This is what the user pulls on a hand arbor press. It passes through a cross hole in the head of the pinion shaft and can be slid to a long or a short reach.

- Cross hole: 18.1 mm diameter, through a head 42 mm across.
- An M6 screw, entering along the shaft's axis, pinches it anywhere along its length.
- It must go in from either side, and pull out.
- Shaft axis: 339 mm above the bench. The lever must clear the bench at full reach.
- At full reach, a fist centred 45 mm from the tip must sit at least 270 mm from the shaft's axis.
- Worst pull: 600 N at the tip, with the shaft blocked; it may not stay bent.
- Bare hands, often oily.

Sliding through from either side rules out knobs and steps, so this is a plain round rod, the same at both ends. An 18 mm bar fits the hole with 0.1 mm of play.

At 346 mm long, with one end flush with the head, it reaches 325 mm from the axis. The fist then sits at 280 mm, and the tip clears the bench by 14 mm.

The rod bends most where it leaves the head: 600 N × 306 mm / 573 mm³ is 320 MPa. Soft bar would come close to its yield there, so I take 42CrMo4, bought quenched and tempered. It only needs to be cut, faced and polished. A 2 mm chamfer at each end helps it find the hole and spares the palm.

The model, in OpenSCAD:

```openscad
// Lever.

$fn = 96;

LEVER_D = 18;
LEVER_L = 346;
LEVER_CHAMFER = 2;

module lever(d = LEVER_D, length = LEVER_L, bevel = LEVER_CHAMFER) {
    rotate_extrude()
        polygon([
            [0, 0],
            [d / 2 - bevel, 0],
            [d / 2, bevel],
            [d / 2, length - bevel],
            [d / 2 - bevel, length],
            [0, length]
        ]);
}

lever();
```
